Each drive wheel of a toy robot needs a slip clutch, so that a hand can drag the toy without breaking its gears. This hub sits on the wheel's axle and carries a bought O-ring, 5 mm inside with 1 mm cord, that grips the wheel gear. Two hubs per robot make 200,000 a year.

Distances run outward from the robot's midplane. The two hubs stand back to back there, may turn opposite ways, and keep each other's axles from moving inward. The axle is 1.5 mm steel, knurled, and its inner end lies at 0.8 mm. The wheel gear is a cup: 6.6 mm inside from 1.4 to 2.65 mm, flaring to 7.0 mm at its mouth at 0.8 mm, with a 3.05 mm hole through its floor out to 3.4 mm. The gear turns on the hub there. The housing's thrust face is at 3.5 mm.

Slip is wanted at about 13 mN m, and may fall to 6 greased and rise to 35 dry: a tyre passes 3 mN m at most, and the gear's teeth bear 50. The ring must not be nicked when it goes in.

The hub does three jobs on one axis: it grips the axle, carries the ring and guides the gear. I mould it in acetal, which slides well inside the gear and holds a pressed shaft.

The drum is 5.0 mm across. In the gear's 6.6 mm cup this leaves 0.8 mm for a 1 mm cord, so the ring is squeezed by a fifth. I expect that to slip near 13 mN m, at 6 when well greased and at 35 when dry. All three lie between the tyre's 3 and the teeth's 50, but it has to be tested. A 6.4 mm flange keeps the ring in place and fits inside the cup's mouth. The drum's free end tapers at 20° over 0.6 mm with a rounded edge, so the ring slides on without a cut.

Outside the drum a 3.0 mm journal carries the gear. The axle's hole is 1.47 mm and 2.6 mm deep, and its floor sets the axle's place. On the back only a 2 mm nub meets the other hub, so the two rub at a small radius when the wheels turn against each other.

The part in build123d (millimetres):

```python
"""Clutch hub. Pressed on until the axle meets the floor of its bore. The two hubs keep each other's axle from moving inward."""

import math
from build123d import *

DRAFT = 1
PLAY = 0.1
PRESSED = 0.03
LEAD_IN = 0.3
RING_CORD = 1
PEG_D = 5
AXLE_D = 1.5
AXLE_X = (0.8, 15.3)
FINAL_X = (1.4, 3.4)
CLUTCH_D, CLUTCH_FLANGE_D, CLUTCH_FLANGE, JOURNAL_D = PEG_D, 6.4, 0.8, 3
CLUTCH_SEAT = (1.15, 2.6)
RING_LEAD, RING_LEAD_ANGLE, RING_LEAD_R = 0.6, 20, 0.1  # the ring goes in greased, over a lead-in with rounded edges on hub and gear (ISO 3601-2)


def rise(run, angle=DRAFT):
    return abs(run) * math.tan(math.radians(angle))


def outline(points):
    """A polygon; a third number rounds that corner."""
    spots, corners = [Vector(*p[:2]) for p in points], []
    for k, (p, at) in enumerate(zip(points, spots)):
        back, on = ((spots[n % len(spots)] - at).normalized() for n in (k - 1, k + 1))
        r, angle = p[2] if len(p) > 2 else 0, math.radians(back.get_angle(on)) / 2
        run = r / math.tan(angle)
        corners.append([at + back * run, at + (back + on).normalized() * (r / math.sin(angle) - r), at + on * run] if r else [at])
    with BuildSketch() as sketch:
        with BuildLine():
            for this, after in zip(corners, corners[1:] + corners[:1]):
                if len(this) > 1:
                    ThreePointArc(*this)
                Line(this[-1], after[0])
        make_face()
    return sketch.face()


def turned(points, axis=Axis.Z):
    """A revolve of (radius, height) points about an axis."""
    plane = Plane(axis.position, z_dir=axis.direction)
    return plane * Solid.revolve(Plane.XZ * outline(points), 360, Axis.Z)


def led_in(d, deep, axis, lead=LEAD_IN):
    """A hole along an axis, with a lead-in where the axis starts."""
    return turned([(0, 0), (d / 2 + lead, 0), (d / 2, lead), (d / 2, deep), (0, deep)], axis)


flange, drum, journal, end = CLUTCH_FLANGE_D / 2, CLUTCH_D / 2, JOURNAL_D / 2, FINAL_X[1]
(face, step), back = CLUTCH_SEAT, CLUTCH_SEAT[0] - CLUTCH_FLANGE
lead_in = [(drum, step - RING_LEAD, RING_CORD / 2), (drum - rise(RING_LEAD, RING_LEAD_ANGLE), step, RING_LEAD_R)]
with BuildPart() as hub:
    add(turned([(0, PLAY / 2), (journal - 0.5, PLAY / 2), (journal, back), (flange, back), (flange, face), (drum, face), *lead_in, (journal, step), (journal, end, 0.15), (0, end)]))
    add(led_in(AXLE_D - PRESSED, end - AXLE_X[0], Axis((0, 0, end), (0, 0, -1)), 0.2), mode=Mode.SUBTRACT)

result = hub.part
```
